Inside the rear corners of a sheet-metal motor hood, side covers have to be screwed on from outside, and the hood hangs from those same screws. Each hood needs two such fixings, 300 a year. Heights are from the hood's lower edge. A cover's inner face is flush with the hood's side, and its two M4 holes lie at heights 16 and 156 mm, 9.5 mm ahead of the hood's rear wall. The roof's underside is at 172.5 mm, and the bend between roof and wall has a 1.6 mm inner radius. Hood, cable box and cables weigh about 3 kg, and ride on a carriage at up to 500 mm/s.

One post behind both screws ties the cover to the hood over its full height and stiffens the corner. I use 19.05 mm square steel tube with a 2 mm wall. Its middle line falls on the cover's holes when it touches the rear wall, so it can be welded there without a packing piece.

A 2 mm wall would hold fewer than three turns of M4. The side face therefore has two 6.1 mm holes, countersunk for flush rivet nuts, which are set after coating so that the threads stay clean. The post is 169 mm long. It starts at the hood's lower edge and ends 3.5 mm under the roof, clear of the bend. It is sawn, drilled in a jig and coated with the hood.

The part in CadQuery (millimetres):

```python
"""Hood post. z = 0 lies 41 mm above the hood's lower edge, and +x looks toward the side cover."""

import cadquery as cq

RIVET_NUT = {4: (6.1, 9), 5: (7.1, 10.5), 6: (9.1, 12)}
RIVET_RIM = 0.6
SMALL_TUBE = 19.05
SMALL_WALL = 2
HOOD_Z = (-41, 133)
HOOD_SCREWS_Z = (-25, 115)

HOOD_POST_POINTS = [(0, z) for z in HOOD_SCREWS_Z]

post = (
    cq.Workplane("XY", origin=(0, 0, HOOD_Z[0]))
    .rect(SMALL_TUBE, SMALL_TUBE)
    .extrude(HOOD_Z[1] - 5 - HOOD_Z[0])
    .edges("|Z")
    .fillet(SMALL_WALL)
    .faces(">Z")
    .workplane(origin=(0, 0, 0))
    .rect(SMALL_TUBE - 2 * SMALL_WALL, SMALL_TUBE - 2 * SMALL_WALL)
    .cutThruAll()
)

# The holes for flush rivet nuts
d = RIVET_NUT[4][0]
result = (
    post.copyWorkplane(cq.Workplane("YZ", origin=(SMALL_TUBE / 2, 0, 0)))
    .pushPoints(HOOD_POST_POINTS)
    .cskHole(d, d + 2 * RIVET_RIM, 90, depth=SMALL_WALL)
)
```
